Needed: the propeller that turns anticlockwise, seen from above, on a toy quadcopter flown by beginners. Two go on each craft, so 120,000 a year.

It should lift 0.39 N at 5,000 rpm for about 4.5 mN m, and run up to 7,200 rpm, where it lifts 0.8 N. It will hit furniture and fingers.

Heights are from the shaft's flange. A steel hexagon, 3.0 mm across flats, stands on the flange and ends at 5.6 mm; the propeller must bear on that end. A loose collar fills the first 0.8 mm. An M1.6 x 8 screw with a 3.2 mm head enters from above and needs 3 mm of thread in the shaft. A cap then pushes onto a round spigot, 3.7 mm across and 2.5 mm tall, directly under the screw's head. A guard stands outside, its nearest face 71.7 mm from the axis.

Lift at a slow 5,000 rpm asks for a large disc. I take 135 mm across, which leaves 4.2 mm to the guard.

Polypropylene bends and recovers when a blade hits something, where a stiffer, brittle plastic would snap. The edges are 0.6 mm thick and blunt for the sake of fingers, at some cost in drag. The blade angle falls from 28 degrees near the hub to about 12 at the tip, because the tip moves faster. The chord is widest, about 15 mm, near mid-span. At top speed each blade lifts 0.4 N at about 37 mm from its 7.4 x 1.5 mm root section, which stays near 10 MPa.

The hub is 6.8 mm across and starts at 0.9 mm, clear of the collar. Its hexagon socket is 3.16 mm across flats and 4.7 mm deep, so its roof lands on the shaft's end. Above that are 5 mm of plastic, which leave 3 mm of the 8 mm screw in the thread. The spigot for the cap forms the top of those 5 mm.

CAD program (CadQuery, mm):

```python
"""Propeller CCW. Heights are above the floor under the craft: the shaft's flange is at z = 56.4."""

import math
import cadquery as cq

HEX_AF = 3
SHAFT_TOP = 62
PROP_SCREW_D = 1.6
BLADE = [(2.6, 5, 2.6, 36, 61.3, 2.2), (9.8, 7.4, 5.5, 28, 61.3, 1.5), (17, 10, 7.9, 26, 61.6, 1.3), (24.2, 13.1, 9.2, 24, 62.1, 1.2), (31.4, 15.4, 9.5, 22, 62.6, 1.1),
         (38.6, 15.3, 8.8, 20, 63.2, 1), (45.8, 13.7, 7.5, 18, 63.9, 1), (53, 11.6, 6, 16, 64.6, 1), (60.2, 9.1, 4.3, 14, 65.3, 0.9), (68, 6, 2.2, 12, 66.1, 0.8)]
PROPELLER_R, TIP_ROUND = 67.5, (5.5, 4.4)  # half axes of the ellipse that rounds the tip
BLADE_CAMBER, BLADE_EDGE = 0.05, 0.6  # blunt edges
HUB_D, HUB_Z, HUB_TOP, SPIGOT_D, SPIGOT_TOP = 6.8, 57.3, 64.5, 3.7, 67


def tan(degrees):
    return math.tan(math.radians(degrees))


def pin(d, tip, root, draft):
    """A round core pin on the z axis: d across at its tip, growing by the draft toward its root."""
    length = root - tip
    return cq.Workplane(obj=cq.Solid.makeCone(d / 2, d / 2 + length * tan(draft), length, cq.Vector(0, 0, tip)))


def blade_middle(row, s):
    """The point (y, z) on a blade section's camber line; s runs from -1 at the trailing edge to 1 at the leading edge."""
    _, chord, lead, angle, z, _ = row
    y = (lead - chord * (1 - s) / 2) * math.cos(math.radians(angle))
    return y, z + y * tan(angle) + BLADE_CAMBER * chord * (0.6 - s * s)


def blade_section(row):
    spots = [(*blade_middle(row, s), (BLADE_EDGE + (row[5] - BLADE_EDGE) * (1 - s * s) * (1 + 0.3 * s)) / 2) for s in (-1, -0.5, 0, 0.5, 1)]
    back, face = ([cq.Vector(row[0], y, z + side * half) for y, z, half in spots] for side in (1, -1))
    return cq.Wire.assembleEdges([
        cq.Edge.makeSpline(back, parameters=[0, 1, 2, 3, 4]),
        cq.Edge.makeLine(back[-1], face[-1]),
        cq.Edge.makeSpline(face[::-1], parameters=[0, 1, 2, 3, 4]),
        cq.Edge.makeLine(face[0], back[0]),
    ])


tip_cutter = (
    cq.Workplane("XY", origin=(PROPELLER_R - TIP_ROUND[0], blade_middle(BLADE[-1], 0)[0] + 0.2, HUB_Z))
    .moveTo(0, TIP_ROUND[1])
    .lineTo(0, 10)
    .lineTo(20, 10)
    .lineTo(20, -10)
    .lineTo(0, -10)
    .lineTo(0, -TIP_ROUND[1])
    .ellipseArc(*TIP_ROUND, -90, 0)
    .ellipseArc(*TIP_ROUND, 0, 90)
    .close()
    .extrude(20)
)
blade = cq.Workplane(obj=cq.Solid.makeLoft([blade_section(row) for row in BLADE])).cut(tip_cutter)

root_z = BLADE[0][4]
hub = (
    cq.Workplane("YZ")
    .polyline([(0, HUB_Z), (HUB_D / 2 - 0.08, HUB_Z), (HUB_D / 2, root_z), (HUB_D / 2 - 0.06, HUB_TOP - 0.3), (HUB_D / 2 - 0.36, HUB_TOP), (SPIGOT_D / 2, HUB_TOP),
               (SPIGOT_D / 2, SPIGOT_TOP - 0.3), (SPIGOT_D / 2 - 0.2, SPIGOT_TOP), (0, SPIGOT_TOP)])
    .close()
    .revolve(360, (0, 0, 0), (0, 1, 0))
)
hex_socket = (
    cq.Workplane("XY", origin=(0, 0, HUB_Z))
    .polygon(6, (HEX_AF + 0.16) / math.cos(math.radians(30)))
    .extrude(SHAFT_TOP - HUB_Z, taper=0.6)
)
propeller = (
    hub
    .union(blade)
    .union(blade.rotate((0, 0, 0), (0, 0, 1), 180))
    .cut(hex_socket)
    .cut(pin(PROP_SCREW_D + 0.15, SHAFT_TOP - 0.1, SPIGOT_TOP + 0.1, 0.5))
)

result = propeller
```
